- Bolts a servo motor to a machine and holds the bearing that takes the shaft load.
- Datum: mounting face and shaft axis; depths run rearward.
- Machine: 126 mm square face, spigot Ø110 j6 x 3.5, four Ø9 holes on Ø130 on the diagonals, bolt heads behind.
- Shaft seal Ø47 x 7, ahead of the bearing, its rear at 7.7.
- Bearing Ø52 x 20.6, from 12 to 32.6. A Ø70 steel plate behind it, with four M5 threads at radius 31, clamps its outer ring. Its screws are M5 x 30 with low heads, Ø8.5 x 3.5, each on a soft aluminium sealing ring 5.2 x 9 x 1 that keeps coolant out of the motor.
- Front housing: joint at 18, pilot Ø106.96 x 5 with an O-ring. Eight M5 threads: four at radius 62.5 from 31°, four at radius 60.5 from 69°. Their screws are M5 x 25 with cheese heads, Ø8.5 x 3.65; a cap head, 5 high, would stand 1 proud of the mounting face.
- Loads: 1,400 N across the bearing, 390 N along it, 18 N m.
- Coolant reaches the front. 20,000 a year.

All the shaft load leaves through this part, so the bearing bore and the spigot must share one axis. It is die-cast in A380 and turned from both sides, the spigot after the register and the bearing seat.

The mounting plate is 9 thick. Behind it, round reliefs of 8.5 mm radius clear the bolt heads. A solid hub would be a thick lump that casts poorly, so a ring recess 8.5 deep separates hub and spigot, with the inside following it at about 3 mm of wall.

The bearing sits against a shoulder 4 mm wide at depth 12. Its boss ends at 32.3, 0.3 short of the ring's end, so the plate clamps the ring and never the boss. Hub screws enter from the front, sunk 10 deep. The flange screw heads sink 4 mm, below the mounting face. The register is Ø107, 0.04 over the housing's pilot.

The part in FreeCAD (millimetres):

```python
"""Front flange."""

import math
import FreeCAD as App
import Part
from FreeCAD import Vector

HALF = 63  # half the width over the flats
FLANK = 39.5  # where the hollowed corners begin
HOLLOW_R = 10
STOCK = 0.5  # on faces that are machined after casting
DRAFT_OUT, DRAFT_IN = 1.5, 3
NOSE_R = 0.4
CLEARANCE = {2.5: 2.9, 3: 3.4, 4: 4.5, 5: 5.5}
HOUSING_Y = 18
PLATE_T = 9
PLATE_KNEE, PLATE_TIP = 31.3, 56.6  # the curved sides, as corners that are rounded off
PLATE_SIDE_R, PLATE_TIP_R = 130, 15
BLOCK_EDGE_R = 3
SPIGOT_D, SPIGOT_H = 110, 3.5
MOUNT_PCD, MOUNT_D, MOUNT_SINK_D = 130, 9, 11.5
RELIEF_R = 8.5  # room for the heads of the mounting bolts
PANEL_HALF = 19.5
PANEL_DEPTH = 1.2
RECESS_R, RECESS_Y = 52.2, 8.5
HUB_R, HUB_Y = 41.5, 2.5
COLLAR_R, COLLAR_Y = 26, 0.5
FLANGE_WALL = 3.5
FLANGE_SCREW_A, FLANGE_SCREW_B = (62.5, 31), (60.5, 69)  # radius, angle
FLANGE_SINK_D, FLANGE_SINK_Y = 9.8, 4
HUB_SCREW_R, HUB_SINK_D, HUB_SINK_Y = 31, 10, 10
REGISTER_D, REGISTER_Y = 107, 12.8
SEAL_OD = 47
SEAL_Y = 7.7
SEAL_LIP_D = 44
FRONT_BEARING, FRONT_BEARING_Y = (25, 52, 20.6, 34.4, 7.1, 2), 12  # 3205-2Z, behind the shaft seal
RETAINER_Y = FRONT_BEARING_Y + FRONT_BEARING[2]
FRONT_BOSS_R, FRONT_BOSS_Y = 30.5, RETAINER_Y - 0.3  # short of the plate, so that it clamps the narrowest ring
HOUSING_BAY_HALF = 15.5
LOBE_START = 26

ORIGIN = Vector(0, 0, 0)
X_AXIS, Y_AXIS, Z_AXIS = Vector(1, 0, 0), Vector(0, 1, 0), Vector(0, 0, 1)


def lean(length, degrees):
    return length * math.tan(math.radians(degrees))


def polar(radius, degrees):
    return radius * math.cos(math.radians(degrees)), radius * math.sin(math.radians(degrees))


def pattern(radius, first, count):
    return [polar(radius, first + 360 / count * k) for k in range(count)]


def turned(corners, degrees):
    c, s = polar(1, degrees)
    return [(x * c - y * s, x * s + y * c, *rest) for x, y, *rest in corners]


def fourfold(corners):
    return [c for k in range(4) for c in turned(corners, 90 * k)]


def line(a, b):
    return Part.LineSegment(a, b).toShape()


def arc(centre, a, b):
    """The shorter arc about the centre from a to b."""
    middle = centre + ((a - centre) + (b - centre)).normalize() * (a - centre).Length
    return Part.Arc(a, middle, b).toShape()


def outline(corners):
    """A face in the XY plane through corners (x, y) or (x, y, radius)."""
    points = [Vector(c[0], c[1], 0) for c in corners]
    bends = []  # start, end and centre of each corner
    for k, corner in enumerate(corners):
        p = points[k]
        radius = corner[2] if len(corner) > 2 else 0
        if radius:
            u = (points[k - 1] - p).normalize()
            v = (points[(k + 1) % len(points)] - p).normalize()
            half = u.getAngle(v) / 2
            reach = radius / math.tan(half)
            centre = p + (u + v).normalize() * (radius / math.sin(half))
            bends.append((p + u * reach, p + v * reach, centre))
        else:
            bends.append((p, p, None))
    edges = []
    for k, (start, end, centre) in enumerate(bends):
        if centre is not None:
            edges.append(arc(centre, start, end))
        following = bends[(k + 1) % len(bends)][0]
        if (following - end).Length > 1e-6:
            edges.append(line(end, following))
    return Part.Face(Part.Wire(edges))


def oblong(x0, x1, y0, y1, radius=0):
    return outline([(x0, y0, radius), (x1, y0, radius), (x1, y1, radius), (x0, y1, radius)])


def across(section, y):
    """The rim of a section, set across the shaft at y. Sections are drawn in x and z."""
    return section.Wires[0].rotated(ORIGIN, X_AXIS, 90).translated(Vector(0, y, 0))


def loft(section_a, y_a, section_b, y_b):
    return Part.makeLoft([across(section_a, y_a), across(section_b, y_b)], True, True)


def placed(body, points, y):
    """Copies of the body at points (x, z)."""
    return [body.translated(Vector(x, y, z)) for x, z in points]


def around(body):
    """Four copies of the body round the shaft."""
    return [body.rotated(ORIGIN, Y_AXIS, 90 * k) for k in range(4)]


def spun(corners):
    """A body of revolution about y, from corners (radius, y)."""
    return outline(corners).revolve(ORIGIN, Y_AXIS, 360)


def peg(d, height, draft, radius=0):
    """A drafted peg that stands on y = 0, or, with a negative height, goes down from it."""
    return spun([(0, 0), (d / 2, 0), (d / 2 - lean(abs(height), draft), height, radius), (0, height)])


def boss(d, height, draft, radius):
    """A drafted boss, d across at its top, that blends into the face y = 0."""
    root = d / 2 + lean(height, draft)
    return spun([(0, -0.1), (root + radius, -0.1), (root + radius, 0), (root, 0, radius), (d / 2, height), (0, height)])


def core_pin(d, depth):
    """A pocket that takes the metal out of a thick place."""
    return peg(d, -depth, 2.5, d / 5)


MOUNT_HOLES = pattern(MOUNT_PCD / 2, 45, 4)
FLANGE_SCREWS = pattern(*FLANGE_SCREW_A, 4) + pattern(*FLANGE_SCREW_B, 4)
HUB_SCREWS = pattern(HUB_SCREW_R, 0, 4)


def plate_section(inset=0):
    f = 1 - inset / HALF
    quarter = [(HALF, PLATE_KNEE, PLATE_SIDE_R), (PLATE_TIP, PLATE_TIP, PLATE_TIP_R), (PLATE_KNEE, HALF, PLATE_SIDE_R)]
    return outline([(x * f, y * f, r * f) for x, y, r in fourfold(quarter)])


def flange_block_section(inset=0):
    """Behind the plate: lobes that follow its curved sides, less the bolt reliefs and the side panels."""
    flank, panel = FLANK - inset, HALF - PANEL_DEPTH - inset
    hollow = oblong(flank, 2 * HALF, flank, 2 * HALF, HOLLOW_R)
    x, y = MOUNT_HOLES[0]
    relief = Part.Face(Part.Wire([Part.makeCircle(RELIEF_R + inset, Vector(x, y, 0))]))
    w = PANEL_HALF - PANEL_DEPTH
    side = outline([(panel, -w), (panel + 4, -w - 4), (panel + 4, w + 4), (panel, w)])
    section = plate_section(inset)
    section = section.cut([hollow.rotated(ORIGIN, Z_AXIS, 90 * k) for k in range(4)])
    section = section.cut([relief.rotated(ORIGIN, Z_AXIS, 90 * k) for k in range(4)])
    section = section.cut([side.rotated(ORIGIN, Z_AXIS, 180 * k) for k in range(2)])
    # round the outer edges of the lobes on a thin slab, and take its underside
    slab = section.Faces[0].extrude(Vector(0, 0, 1))
    edges = []
    for e in slab.Edges:
        c = e.CenterOfMass
        if abs(c.z - 0.5) < 0.01 and min(abs(c.x), abs(c.y)) > flank - 0.01 and max(abs(c.x), abs(c.y)) > PLATE_TIP:
            edges.append(e)
    slab = slab.makeFillet(BLOCK_EDGE_R, edges)
    return [f for f in slab.Faces if f.CenterOfMass.z < 0.01][0]


def flange_pocket(inset=0):  # between the register and a flat
    left, right, top = -LOBE_START + inset, HOUSING_BAY_HALF - inset, HALF - 3.8 - inset
    inner, r = REGISTER_D / 2 + 2.2 + inset, 1.5 - inset
    # centres of the rounded corners
    a = Vector(left + r, top - r, 0)
    b = Vector(right - r, top - r, 0)
    c = Vector(right - r, math.sqrt((inner + r) ** 2 - (right - r) ** 2), 0)
    d = Vector(left + r, math.sqrt((inner + r) ** 2 - (left + r) ** 2), 0)
    c_end, d_end = c * (inner / (inner + r)), d * (inner / (inner + r))
    dx, dy = Vector(r, 0, 0), Vector(0, r, 0)
    return Part.Face(Part.Wire([
        line(d - dx, a - dx), arc(a, a - dx, a + dy),
        line(a + dy, b + dy), arc(b, b + dy, b + dx),
        line(b + dx, c + dx), arc(c, c + dx, c_end),
        arc(ORIGIN, c_end, d_end), arc(d, d_end, d - dx),
    ]))


def front_flange_casting():
    front, back, boss_end = -SPIGOT_H - STOCK, HOUSING_Y + STOCK, FRONT_BOSS_Y + STOCK
    web, floor = HUB_Y + FLANGE_WALL, RECESS_Y + 3
    casting = loft(plate_section(lean(PLATE_T + STOCK, DRAFT_OUT)), -STOCK, plate_section(), PLATE_T)
    casting = casting.fuse(loft(flange_block_section(), PLATE_T,
                                flange_block_section(lean(back - PLATE_T, DRAFT_OUT)), back))
    spigot = boss(SPIGOT_D + 2 * STOCK, SPIGOT_H, DRAFT_IN, 0.6)
    casting = casting.fuse(spigot.rotated(ORIGIN, X_AXIS, 180).translated(Vector(0, -STOCK, 0))).removeSplitter()
    # ring recess, hub face and the collar round the seal
    casting = casting.cut(spun([(0, front), (RECESS_R, front), (RECESS_R - lean(RECESS_Y - front, DRAFT_IN), RECESS_Y, 1.5),
                                (HUB_R + lean(RECESS_Y - HUB_Y, 2 * DRAFT_IN), RECESS_Y, 1.5), (HUB_R, HUB_Y, 0.6),
                                (COLLAR_R + 0.2, HUB_Y, 0.8), (COLLAR_R, COLLAR_Y - STOCK), (0, COLLAR_Y - STOCK)]))
    # the inside follows the recess
    room = REGISTER_D / 2 - STOCK
    casting = casting.cut(spun([(0, back), (room, back), (room - lean(back - floor, DRAFT_IN), floor, 0.6),
                                (HUB_R - FLANGE_WALL + 0.6, floor, 2), (HUB_R - FLANGE_WALL, web, 1.5), (0, web)]))
    bearing_boss = boss(2 * FRONT_BOSS_R, boss_end - web, 2.5, 1.5)
    casting = casting.fuse(bearing_boss.translated(Vector(0, web, 0))).removeSplitter()
    # screw bosses, with their seams inside the bearing boss
    screw_boss = spun([(0, 0), (8.2, 0), (7.8, HUB_SINK_Y + 3 - web + 1, 1), (5.4, HUB_SINK_Y + 4 - web + 1, 1),
                       (4.8, boss_end - web + 1), (0, boss_end - web + 1)])
    screw_boss = screw_boss.rotated(ORIGIN, Y_AXIS, 180).translated(Vector(HUB_SCREW_R, web - 1, 0))
    casting = casting.fuse(around(screw_boss)).removeSplitter()
    casting = casting.cut(placed(peg(HUB_SINK_D + 0.9, HUB_SINK_Y - COLLAR_Y, DRAFT_IN, 0.5), HUB_SCREWS, COLLAR_Y - STOCK))
    # pockets behind the lobes and the flats
    for points, d in ((pattern(60.5, 58, 4), 9), (pattern(57.4, 35.8, 4), 4.4)):
        casting = casting.cut(placed(core_pin(d, back - FLANGE_WALL - 1), points, back))
    pocket = loft(flange_pocket(), back, flange_pocket(lean(back - 6, 2.5)), 6)
    pocket = pocket.makeFillet(0.6, [e for e in pocket.Edges if e.CenterOfMass.y < 6.01])
    return casting.cut(around(pocket))


def bore_profile(d, mouth, floor, lead_in, wider):
    """Corners (radius, station) of a turned bore: lead-in, wall and the corner at its floor."""
    return [(d / 2 + wider, mouth), (d / 2, mouth + math.copysign(lead_in, floor - mouth)), (d / 2, floor, NOSE_R)]


def counterbore(d, sink_d, sink_depth, depth):
    return spun([(0, 0), (sink_d / 2, 0), (sink_d / 2, sink_depth), (d / 2, sink_depth), (d / 2, depth), (0, depth)])


SPIGOT_PROFILE = [(SPIGOT_D / 2 - 0.5, -SPIGOT_H), (SPIGOT_D / 2, 0.5 - SPIGOT_H), (SPIGOT_D / 2, 0, NOSE_R)]
SEAL_PROFILE = bore_profile(SEAL_OD, COLLAR_Y, SEAL_Y, 0.8, 0.4)
REGISTER_PROFILE = bore_profile(REGISTER_D, HOUSING_Y, REGISTER_Y, 1, 0.4)
FRONT_SEAT_PROFILE = bore_profile(FRONT_BEARING[1], FRONT_BOSS_Y, FRONT_BEARING_Y, 0.5, 0.5)


def make_front_flange():
    far, front, lip = 2 * HALF, -SPIGOT_H - 1, SEAL_LIP_D / 2
    flange = front_flange_casting()
    # turned from the front: face, spigot, collar and seal bore
    flange = flange.cut(spun([(far, front), (far, 0), *SPIGOT_PROFILE[::-1], (HUB_R, -SPIGOT_H), (HUB_R, COLLAR_Y),
                              *SEAL_PROFILE, (0, SEAL_Y), (0, front)]))
    # turned from the rear: joint face, register, boss face and bearing seat
    flange = flange.cut(spun([(far, HOUSING_Y), *REGISTER_PROFILE, (HUB_R, REGISTER_Y), (HUB_R, FRONT_BOSS_Y),
                              *FRONT_SEAT_PROFILE, (lip, FRONT_BEARING_Y), (lip, 0), (0, 0), (0, FRONT_BOSS_Y + 1),
                              (far, FRONT_BOSS_Y + 1)]))
    mount_hole = spun([(0, 0), (MOUNT_SINK_D / 2, 0), (MOUNT_D / 2, (MOUNT_SINK_D - MOUNT_D) / 2),
                       (MOUNT_D / 2, PLATE_T + 1), (0, PLATE_T + 1)])
    flange = flange.cut(placed(mount_hole, MOUNT_HOLES, 0))
    flange = flange.cut(placed(counterbore(CLEARANCE[5], FLANGE_SINK_D, FLANGE_SINK_Y, HOUSING_Y + 1), FLANGE_SCREWS, 0))
    flange = flange.cut(placed(counterbore(CLEARANCE[5], FLANGE_SINK_D, 2 * STOCK, FRONT_BOSS_Y),
                               HUB_SCREWS, HUB_SINK_Y - 2 * STOCK))
    return flange.removeSplitter()


result = make_front_flange()
Part.show(result)
```
